This compound gear is the second step of a servo's reduction, 4.2:1 in and 3.78:1 out. It turns freely on the sensor's 1.4 mm steel shaft, at about 1,000 rpm, greased. Datum: the 4.6 mm thrust collar beneath it.

Both mates turn on a parallel pin 6.5 mm away. The driver is an acetal pinion with 10 teeth, module 0.25, 20 degrees, 0.5 mm thick and 3.25 mm across the tips, reaching up to 1.7. The driven steel wheel has 34 teeth, module 0.3, 20 degrees, 0.31 mm thick and 10.6 mm across the tips, and lies between 1.75 and 2.75. The output gear's underside is at 2.95. A wheel runs below the gear, its top at -0.15. The housing walls are 5.6 mm from the axis.

Stall torque on this gear is 0.03 N m, with the losses further down the train included. Yearly need: 100,000.

The small pinion decides the material. It passes on 0.03 / 0.00135 = 22 N over a face only 1.0 mm wide. With roots 0.62 mm thick that is 6 x 22 x 0.54 / (1.0 x 0.62²) = about 185 MPa, too much for acetal or filled nylon. So the gear is 42CrMo4, hardened. Moulding it from steel powder forms both sets of teeth in one shot, which pays at this volume.

The wheel has 42 teeth and is 10.8 mm across, 0.2 mm clear of the walls. Its 1.5 mm face spreads the load on the acetal driver. The pinion has 9 teeth made 0.63 mm thick, with shallow gaps that leave 0.42 mm of metal round the bore.

Sintering leaves the bore too rough in size, so it is broached to 1.43 mm, for 0.03 mm of play. The gate's pocket, 0.5 mm deep, starts 2.4 mm from the axis, outside the collar.

The model, in CadQuery:

```python
"""Second gear. z = 0 is the wheel's underside, drawn 0.05 above the thrust collar."""

import math
import cadquery as cq

DECK_TOP = 18.2
PAD_H = 0.2
MODULE = (0.2, 0.25, 0.3, 0.5)
PRESSURE_ANGLE = (20, 20, 20, 25)
PINION_TEETH = (9, 10, 9, 7)
WHEEL_TEETH = (52, 42, 34, 19)
PINION_FORM = ((1.79, 1.35, 0.95), (2, 1.5, 0.8), (2.1, 1.55, 0.7), (1.44, 1, 1.05))
WHEEL_FORM = ((1.06, 0.6, 1.75), (0.95, 0.55, 1.75), (1.03, 0.68, 1.6), (1.58, 0.85, 1.15))
PINION_ROOT, WHEEL_ROOT = 0.45, 0.5  # height of the round root, in modules
FACE = (0.9, 1.5, 1, 4.8)
WHEEL_GAP, END_PLAY = 0.2, 0.05  # the end play is left below this gear and again above it
WHEEL_Z = [DECK_TOP + PAD_H + END_PLAY]  # the wheels' undersides
for face in FACE[:3]:
    WHEEL_Z.append(WHEEL_Z[-1] + face + WHEEL_GAP)
POT_SHAFT_D = 1.4
RUN = 0.03
SECOND_BORE_D = POT_SHAFT_D + RUN
POCKET_D, POCKET_DRAFT = 1.4, 10
POCKET_X, POCKET_DEPTH = (2.2, 3.1, 2.5, 3.15), (0.4, 0.5, 0.5, 0.5)


def polar(radius, angle):
    return radius * math.cos(angle), radius * math.sin(angle)


def gear_outline(teeth, stage, form, root_round, meshes_at):
    """Involute spur teeth with full-round roots. At 0 degrees a tooth points to the mate, at 180 a gap."""
    thickness, addendum, dedendum = form
    module, alpha = MODULE[stage], math.radians(PRESSURE_ANGLE[stage])
    base = module * teeth / 2 * math.cos(alpha)
    root, tip = module * (teeth / 2 - dedendum), module * (teeth / 2 + addendum)
    foot = root + root_round * module
    at_base = thickness / teeth + math.tan(alpha) - alpha
    first, last = (math.sqrt(max((r / base) ** 2 - 1, 0)) for r in (foot, tip))
    rolls = [math.sqrt(first**2 + (last**2 - first**2) * k / 4) for k in range(5)]
    flank = [(base * math.hypot(1, roll), at_base - roll + math.atan(roll)) for roll in rolls]  # radius, half the tooth's angle
    pitch = 2 * math.pi / teeth
    start = math.pi + pitch / 2 if meshes_at else 0
    outline = cq.Workplane("XY").moveTo(*polar(flank[0][0], start - flank[0][1]))
    for k in range(teeth):
        centre = start + k * pitch
        rising = [polar(r, centre - half) for r, half in flank]
        falling = [polar(r, centre + half) for r, half in reversed(flank)]
        following = polar(flank[0][0], centre + pitch - flank[0][1])
        outline = (
            outline.spline(rising[1:], includeCurrent=True)
            .threePointArc(polar(tip, centre), falling[0])
            .spline(falling[1:], includeCurrent=True)
            .threePointArc(polar(root, centre + pitch / 2), following)
        )
    return outline.close()


def wheel_outline(stage):
    return gear_outline(WHEEL_TEETH[stage], stage, WHEEL_FORM[stage], WHEEL_ROOT, 180 if stage == 2 else 0)


def pinion_outline(stage):
    return gear_outline(PINION_TEETH[stage], stage, PINION_FORM[stage], PINION_ROOT, 0 if stage == 2 else 180)


def gate_pocket(stage):
    """The room that is sunk round the gate of one stage's wheel, from z = 0 at its underside"""
    depth = POCKET_DEPTH[stage]
    floor_r = POCKET_D / 2 - depth * math.tan(math.radians(POCKET_DRAFT))
    return cq.Workplane(obj=cq.Solid.makeCone(POCKET_D / 2, floor_r, depth, cq.Vector(POCKET_X[stage], 0, 0)))


bore_d = SECOND_BORE_D
stage = 1
top = WHEEL_Z[3]

pinion = (
    pinion_outline(stage + 1)
    .extrude(top - END_PLAY - WHEEL_Z[stage] - FACE[stage])
    .translate((0, 0, FACE[stage]))
)

result = (
    wheel_outline(stage)
    .extrude(FACE[stage])
    .union(pinion)
    .faces("<Z")
    .workplane(origin=(0, 0, 0))
    .cskHole(bore_d, bore_d + 0.2, 90)
    .cut(gate_pocket(stage))
)
```
